This is the housing of a 12 mm bore air cylinder with 30 mm stroke. Depths are from the front face, on the bore's axis.

- Cover: 12.52 mm plug to 8.1 mm deep, with a 1 mm O-ring on an 11 mm root; 13.92 mm flange, inner face at 3.4 mm.
- Retaining ring: groove 14.6 × 1.15 mm, starting at 1.2 mm.
- Piston retracted: rear bumper ends at 50 mm; 11 mm tail spans 47.5 to 48.6 mm; seal at 44.4 to 46 mm, 12.4 mm across when free.
- M4 side bolts at 6 and 44.5 mm, 11 mm from the axis, heads sunk; or two M4 end bolts 8 mm apart.
- Mounting edge 15.5 mm from the axis; two M5 air ports on the opposite face.
- Two 4 mm round switches slide in lengthwise.
- Air 0.7 MPa, proof 1.05 MPa; end blows up to 380 N.
- Room 19 × 32 × 60 mm; under 50 g.
- 5,000 a year.

The mass limit calls for aluminium, and 5,000 a year pays for an extrusion die. The section gives both 4.25 mm switch slots and shallow label recesses directly. The slots lie in the corners beside the port face, 2.65 mm from the bore.

The bore is machined blind, leaving a 2 mm rear wall and no second cover to seal. A 380 N blow spread over that wall bends it to about 0.75 × 3.4 × 6² / 2² = 23 MPa.

M5 ports opening directly into the bore would damage the piston seal. Each stops at a floor, and a 1.5 mm drilling goes on. The rear one opens over the piston's tail. The front one opens in a 12.6 mm step, where the free seal passes untouched. Cones lead both seals into their bores.

The bore and the step are finished after the drillings, which removes their burrs. The counterbores are 7.5 mm wide and leave 1.1 mm of wall to the step.

The part in OpenSCAD (millimetres):

```openscad
// Body 12. The origin is on the bore's axis at the rear face; +z runs to the front face at z = 52, and +x toward the ports.

$fn = 96;
eps = 0.01;

BREAK = 0.2;  // small chamfers
LEAD_ANGLE = 30;  // lead-ins that a seal passes, to the axis
EDGE_R = 0.5;  // long edges of the extrusions
LIP_R = 0.4;  // lips of the switch slots
RECESS_DEPTH = 0.25;  // label recess with 45 degree flanks
SLOT_D = 4.25;  // takes the standard 4 mm round (C-slot) cylinder switch, at the extrusion's tolerance
HOLE_CHAMFER = 0.25;
REAM_STOCK = 0.2;  // on the diameter
REAM_SHORT = 0.5;
FLOOR = 2;  // rear wall of the blind bore
CORD_LEAD = 0.25;  // the mouth of the cover O-ring's seat is wider than the stretched ring

BORE = 12;
WIDTH = 17;
HEIGHT = 28.5;
LENGTH = 52;
FOOT = 15.5;  // bore axis to the mounting edge
TOP = HEIGHT - FOOT;  // bore axis to the port face
RECESS = 11;
SLOT_X = 9.3;  // a switch slot in each corner beside the port face
SLOT_Y = 5.45;
LAND = 9.8;  // width of the port face
LIP_X = 10.5;  // where the broad faces end
HOLE_D = 4.3;  // for M4 bolts
HOLE_X = 11;
AXIAL_PITCH = 8;
CROSS_FIRST = 6;
CROSS_PITCH = 38.5;
CBORE_D = 7.5;  // for the heads of ISO 4762 M4
CBORE_DEPTH = 7;
PORT = 5;  // M5 x 0.8 air ports
PORT_PITCH = 0.8;
PORT_THREAD = 4.7;
PORT_DEPTH = 5.9;
PORT_FRONT = 7.5;
PORT_REAR = 5;
PORT_Y = 0;
PASSAGE = 1.5;  // the drilling into the bore, set back from the port's middle
PASSAGE_BACK = 1.2;
SEAT_D = 14;
SEAT_DEPTH = 3.4;
MOUTH = 0.4;  // chamfer of the seat
CORD_SEAT = 12.6;  // pilots and seals the cover's plug; the piston seal passes the front drilling here unsqueezed
STEP_DEPTH = 9.6;
BORE_LEAD = (CORD_SEAT - BORE) / 2;
RING_GROOVE = 14.6;  // the DIN 472 groove of a 14 mm bore, for a V-type ring
RING_SLOT = 1.15;
RING_EDGE = 1.2;

// sizes that follow from the above
CROSS_Z = [LENGTH - CROSS_FIRST, LENGTH - CROSS_FIRST - CROSS_PITCH];
PORT_Z = [LENGTH - PORT_FRONT, PORT_REAR];

// The length along the axis of a lead-in that rises so far.
function slope_length(rise, angle = LEAD_ANGLE) = rise / tan(angle);

// The extrusion: a block with its switch slots and a label recess in each broad face.
module section() {
    difference() {
        offset(r = LIP_R) offset(delta = -LIP_R)
            difference() {
                offset(r = EDGE_R) offset(delta = -EDGE_R)
                    translate([-FOOT, -WIDTH / 2]) square([HEIGHT, WIDTH]);
                for (side = [0, 1]) mirror([0, side]) {
                    translate([LIP_X, LAND / 2]) square(WIDTH);
                    translate([SLOT_X, SLOT_Y]) circle(d = SLOT_D);
                }
            }
        for (side = [0, 1]) mirror([0, side])
            polygon([
                [-(RECESS - RECESS_DEPTH) / 2, WIDTH / 2 - RECESS_DEPTH],
                [(RECESS - RECESS_DEPTH) / 2, WIDTH / 2 - RECESS_DEPTH],
                [(RECESS + RECESS_DEPTH) / 2 + eps, WIDTH / 2 + eps],
                [-(RECESS + RECESS_DEPTH) / 2 - eps, WIDTH / 2 + eps]
            ]);
    }
}

// A hole down from z = 0, with a 45 degree chamfer at its mouth.
module hole(d, depth, chamfer = HOLE_CHAMFER) {
    rotate_extrude()
        polygon([
            [0, -depth],
            [d / 2, -depth],
            [d / 2, -chamfer],
            [d / 2 + chamfer + eps, eps],
            [0, eps]
        ]);
}

// The blind bore with its lead-ins, the cover's seat and the ring's groove.
module bore() {
    rotate_extrude()
        polygon([
            [0, FLOOR],
            [(BORE - REAM_STOCK) / 2, FLOOR],
            [(BORE - REAM_STOCK) / 2, FLOOR + REAM_SHORT],
            [BORE / 2, FLOOR + REAM_SHORT],
            [BORE / 2, LENGTH - STEP_DEPTH - slope_length(BORE_LEAD)],
            [CORD_SEAT / 2, LENGTH - STEP_DEPTH],
            [CORD_SEAT / 2, LENGTH - SEAT_DEPTH - slope_length(CORD_LEAD)],
            [CORD_SEAT / 2 + CORD_LEAD, LENGTH - SEAT_DEPTH],
            [SEAT_D / 2, LENGTH - SEAT_DEPTH],
            [SEAT_D / 2, LENGTH - RING_EDGE - RING_SLOT],
            [RING_GROOVE / 2, LENGTH - RING_EDGE - RING_SLOT],
            [RING_GROOVE / 2, LENGTH - RING_EDGE],
            [SEAT_D / 2, LENGTH - RING_EDGE],
            [SEAT_D / 2, LENGTH - MOUTH],
            [SEAT_D / 2 + MOUTH + eps, LENGTH + eps],
            [0, LENGTH + eps]
        ]);
}

// thread, core hole, and the drilling into the bore
module port() {
    rotate([0, 90, 0]) {
        hole(PORT, PORT_THREAD);
        translate([0, 0, -PORT_DEPTH])
            cylinder(d = PORT - PORT_PITCH, h = PORT_DEPTH);
    }
    translate([0, 0, -PASSAGE_BACK]) rotate([0, 90, 0])
        translate([0, 0, -TOP]) cylinder(d = PASSAGE, h = TOP);
}

difference() {
    linear_extrude(LENGTH) section();
    bore();

    // axial holes
    for (side = [-1, 1]) translate([-HOLE_X, side * AXIAL_PITCH / 2, LENGTH / 2])
        for (end = [0, 1]) mirror([0, 0, end])
            translate([0, 0, LENGTH / 2]) hole(HOLE_D, LENGTH / 2 + eps);

    // cross holes
    for (z = CROSS_Z) {
        for (side = [-1, 1])
            translate([-HOLE_X, side * WIDTH / 2, z]) rotate([-side * 90, 0, 0])
                hole(HOLE_D, WIDTH / 2 + eps);
        translate([-HOLE_X, -WIDTH / 2, z]) rotate([90, 0, 0])
            hole(CBORE_D, CBORE_DEPTH, BREAK);
    }

    // ports
    for (z = PORT_Z) translate([TOP, PORT_Y, z]) port();
}
```
